- The cap on a drone's foam wing stub, where the removable left wing plugs in. It must place the wing and carry its connectors.
- Datum: the wing root's leading edge, x forward, z up from the chord line; y from the aircraft's centre plane.
- The foam stub has the wing's root section, 310 mm chord, and ends at y 116. Behind the connectors it is hollowed to y 99, from x -155 to -78 and from z 4 to 19; behind each stud, 10 mm across to y 108.
- The wing's end face comes to y 126, with the same section.
- Cross tubes: 16 mm at (-67, 10), and 14 mm at (-209, 10), which must float 0.8 mm fore and aft.
- Latch studs with M3 threads at (-37, 7) and (-188, 11).
- Two D-sub sockets, faces at y 118: at (-99, 12) with screws 33.3 mm apart, at (-136, 12) with screws 25 mm apart.
- Wing with boom and rotors: about 1.7 kg, at 2.5 g.
- Outdoor use; 400 needed yearly.

Connectors, studs and tubes must all line up with the wing at once, so one stiff moulding holds them. Glass-filled nylon keeps a 2 mm web flat and takes self-cutting screws.

The web stands at y 116 to 118. A rim runs inboard to y 110 and gives a glued fit round the foam stub. Another runs outboard to y 130, so the wing nests 4 mm deep with about 0.3 mm of clearance and can't slip sideways.

Round each cross tube a boss rises 8 mm, to y 126. The wing seats on these two bosses, which sets the distance between the connector panels. The main tube's hole is round. The rear one is lengthened by 0.8 mm, so that the spacing of a wing's spars can vary.

Screw bosses 7 mm long stand behind the web at each connector.

The rim's outside is plain, and every hole runs along y, the way the mould opens, so no side core is needed. Lugs on the rim's upper side would serve no neighbour, and a blind hole across the draw in each would take a side core apiece.

The part in FreeCAD (millimetres):

```python
"""Body rib left."""

import math
import FreeCAD as App
import Part
from FreeCAD import Vector

DRAFT = 1.0
WALL = 2.0
FAIRING_ROWS = [(60, 48, 105, 6), (78, 44, 86, 6), (90, 38, 48, 5), (98, 28, 20, 4), (105, 12, 6, 2.8), (110, 1, 1, 2.2)]
CHORD, THICKNESS, CAMBER, TRAILING_EDGE = 310, 0.12, 0.04, 3.0  # section
MAIN_SPAR, REAR_SPAR = (-67, 10), (-209, 10)
SPAR_D = 12
SLEEVE_D = 14
CROSS_TUBES = [(MAIN_SPAR, SLEEVE_D), (REAR_SPAR, SPAR_D)]  # place and the spar that each takes
TUBE_FLOAT = 0.8
RIB_Y, RIB_FACE_Y, RIB_SWELL = (FAIRING_ROWS[-1][0], 130), 118, FAIRING_ROWS[-1][3]
MATED = 8  # between the panels of a mated D-sub pair
WING_FACE_Y = RIB_FACE_Y + MATED
SHELL_A, SHELL_E = (39.1, 33.3, 24.7), (30.8, 25, 16.3)  # D-sub shells to IEC 60807: flange, hole distance, insert
ROOT_PLUGS = [((-99, 12), SHELL_A), ((-136, 12), SHELL_E)]
STUDS = [(-37, 7), (-188, 11)]
TUBE_WALL = 1


def rod(start, way, d, length, draft=0.0):
    """A cylinder; with draft it narrows away from its start."""
    if not draft:
        return Part.makeCylinder(d / 2, length, Vector(*start), Vector(*way))
    tip = d / 2 - length * math.tan(math.radians(draft))
    return Part.makeCone(d / 2, tip, length, Vector(*start), Vector(*way))


def both(half):
    return -half, half


def about(middle, size):
    return middle - size / 2, middle + size / 2


def slab(y, u, v, depth, draft):
    """A rectangle in x and z, extruded along y by depth; with negative draft it widens."""
    grow = -abs(depth) * math.tan(math.radians(draft))

    def rectangle(y, g):
        corners = [(u[0] - g, v[0] - g), (u[1] + g, v[0] - g), (u[1] + g, v[1] + g), (u[0] - g, v[1] + g)]
        points = [Vector(x, y, z) for x, z in corners]
        return Part.makePolygon(points + points[:1])

    return ruled(rectangle(y, 0), rectangle(y + depth, grow))


def slot(x, y, z, width, d):
    """The outline of a slot along x, with its overall width and its height d."""
    r, half = d / 2, (width - d) / 2
    a, b = Vector(x - half, y, z - r), Vector(x + half, y, z - r)
    c, e = Vector(x + half, y, z + r), Vector(x - half, y, z + r)
    return Part.Wire([
        Part.LineSegment(a, b).toShape(),
        Part.Arc(b, Vector(x + half + r, y, z), c).toShape(),
        Part.LineSegment(c, e).toShape(),
        Part.Arc(e, Vector(x - half - r, y, z), a).toShape(),
    ])


def root_section(y, swell=0.0, upto=1.0):
    """A four-digit section at y, swollen all round by swell and cut off at the share upto of its chord."""

    def point(t):
        s = t * t
        half = 5 * THICKNESS * CHORD * (0.2969 * abs(t) - 0.126 * s - 0.3516 * s**2 + 0.2843 * s**3 - 0.1036 * s**4) + TRAILING_EDGE * s / 2
        line = CAMBER * CHORD * (1 - ((s - 0.4) / (0.4 if s < 0.4 else 0.6)) ** 2)
        return Vector(-CHORD * s, y, line + math.copysign(half, t))

    spots = [math.sqrt(upto) * k / 12 for k in range(-12, 13)]
    points = []
    for t in spots:
        tangent = point(t + 1e-4) - point(t - 1e-4)
        tangent.normalize()
        points.append(point(t) + tangent.cross(Vector(0, -swell, 0)))
    curve = Part.BSplineCurve()
    curve.interpolate(Points=points, Parameters=[float(k) for k in range(25)])
    return Part.Wire([curve.toShape(), Part.LineSegment(points[-1], points[0]).toShape()])


def ruled(*sections):
    return Part.makeLoft(list(sections), True, True)


def connector_seat(part, x, z, shell):
    """Adds a D-sub's cut-out and screw bosses to the part."""
    _, holes, insert_l = shell
    web = RIB_FACE_Y - WALL
    for u in both(holes / 2):
        part = part.fuse(rod((x + u, web, z), (0, -1, 0), 6.2, 7, DRAFT))
        part = part.cut(rod((x + u, RIB_FACE_Y, z), (0, -1, 0), 2.4, WALL + 7, 0.6))
    width = insert_l + 3.2
    part = part.cut(Part.makeBox(width, WALL, 11, Vector(x - width / 2, web, z - 5.5)))
    return part.cut(slab(web, about(x, width), about(z, 11), -7, -DRAFT))


def make_body_rib_left():
    """Caps the fuselage's wing stub; the wing's own rib nests in its outer rim."""
    (inner, outer), web = RIB_Y, RIB_FACE_Y - WALL
    part = ruled(root_section(inner, RIB_SWELL), root_section(web, RIB_SWELL + 0.15), root_section(outer, RIB_SWELL - 0.1))
    part = part.cut(ruled(root_section(RIB_FACE_Y, 0.1), root_section(outer, 0.3)))
    part = part.cut(slab(RIB_FACE_Y, about(-CHORD, 3), both(1.7), outer - RIB_FACE_Y, -DRAFT))  # open at the trailing edge
    part = part.cut(ruled(root_section(web, 0, 0.993), root_section(inner, 0.15, 0.994)))
    for ((x, z), spar), free in zip(CROSS_TUBES, (0, TUBE_FLOAT)):
        d = spar + 2 * TUBE_WALL
        part = part.fuse(rod((x, RIB_FACE_Y, z), (0, 1, 0), d + 3.6, MATED, DRAFT))  # the wing seats on these bosses
        depth = MATED + WALL
        if free:
            tip = d + 0.3 - 2 * depth * math.tan(math.radians(0.6))
            hole = ruled(slot(x, WING_FACE_Y, z, d + 0.3 + free, d + 0.3), slot(x, WING_FACE_Y - depth, z, tip + free, tip))
        else:
            hole = rod((x, WING_FACE_Y, z), (0, -1, 0), d + 0.3, depth, 0.6)
        part = part.cut(hole)
    for x, z in STUDS:
        part = part.cut(rod((x, web, z), (0, 1, 0), 3.2, WALL))
    for (x, z), shell in ROOT_PLUGS:
        part = connector_seat(part, x, z, shell)
    return part.removeSplitter()


result = make_body_rib_left()
Part.show(result)
```
